- Stands on a hoist deck and carries one tape roller, with the fittings that keep the tape in its track.
- Datum: x from the robot's centre, z from the deck's top.
- Deck: 3 mm sheet, M6 screws from below at x 195 and 272.
- Roller: on a shoulder screw with M8 thread, at x 255, z 32. The tape runs 18 mm in front of the block's face.
- Tape keeper: M4 at x 288.5, z 32. Spool shroud: M4 at x 180 and 210, z 35.
- Load: the tape pulls up to 250 N towards the spool and 250 N down.
- Room: a belt wheel turns above, down to z 51; the deck's flat ends at x 321.
- One stands on the left and one on the right, mirrored.
- 2,000 a year.

All the holes lie in one face and one edge, so this is a length of flat bar standing on its edge: 6061-T6, 45 x 15 mm, sawn to 130. Nothing is milled.

The thickness comes from tipping. The tape's 250 N acts 18 mm in front of the face, and the foot screws sit 7.5 mm behind that edge. They must hold 250 x 18 / 7.5 = 600 N. The one nearer the roller takes about 470 N of it, which is little for M6 in threads 16 mm deep.

At 45 mm high the block passes 6 mm under the belt wheel, and the roller's thread still has 9 mm of metal over it.

The roller's M8 thread and the three M4 threads go right through. The block can therefore be turned round for the other side, and one part serves both. It is small enough to be tumbled after sawing and tapping.

The part in FreeCAD (millimetres):

```python
"""Roller block: x from the robot's centre, y up from the deck's top, z through the thickness."""

import FreeCAD as App
import Part
from FreeCAD import Vector

SHEET = 3  # deck
DECK_Z = 505
PITCH = {3: 0.5, 4: 0.7, 5: 0.8, 6: 1, 8: 1.25, 10: 1.5, 16: 2}
CAGE_T = 15
ROLLER_BLOCK = (170, 300, 45)
ROLLER_FEET = (195, 272)
TAPE_X = 280
ROLLER_D = 50
ROLLER_Z = 540
ROLLER_X = TAPE_X - ROLLER_D / 2
SHROUD_FEET = [(180, 543), (210, 543)]
KEEPER_D = 15
KEEPER_GAP = 1
KEEPER_X = TAPE_X + KEEPER_GAP + KEEPER_D / 2


def holes(shape, plane, spots, diameter, depth):
    """Holes that go in from a plane."""
    inward = plane.Rotation.multVec(Vector(0, 0, -1))
    for x, y in spots:
        start = plane.multVec(Vector(x, y, 0))
        shape = shape.cut(Part.makeCylinder(diameter / 2, depth, start, inward))
    return shape


def tapped(shape, plane, spots, size, depth):
    """Blind threads, drilled three pitches deeper."""
    shape = holes(shape, plane, spots, size, depth)
    return holes(shape, plane, spots, round(size - PITCH[size], 1), depth + 3 * PITCH[size])


DECK_TOP = DECK_Z + SHEET
ROLLER_H = ROLLER_Z - DECK_TOP
KEEPER_SCREWS = [(KEEPER_X, ROLLER_H)] + [(x, z - DECK_TOP) for x, z in SHROUD_FEET]
# the edge that stands on the deck, and one of the two broad faces
FOOT = App.Placement(Vector(0, 0, 0), App.Rotation(Vector(1, 0, 0), 90))
CAGE_FACE = App.Placement(Vector(0, 0, CAGE_T), App.Rotation())

x0, x1, height = ROLLER_BLOCK
upright = Part.makeBox(x1 - x0, height, CAGE_T, Vector(x0, 0, 0))
upright = holes(upright, CAGE_FACE, [(ROLLER_X, ROLLER_H)], 8, CAGE_T)
upright = holes(upright, CAGE_FACE, KEEPER_SCREWS, 4, CAGE_T)
upright = tapped(upright, FOOT, [(x, CAGE_T / 2) for x in ROLLER_FEET], 6, 16)

result = upright
Part.show(result)
```
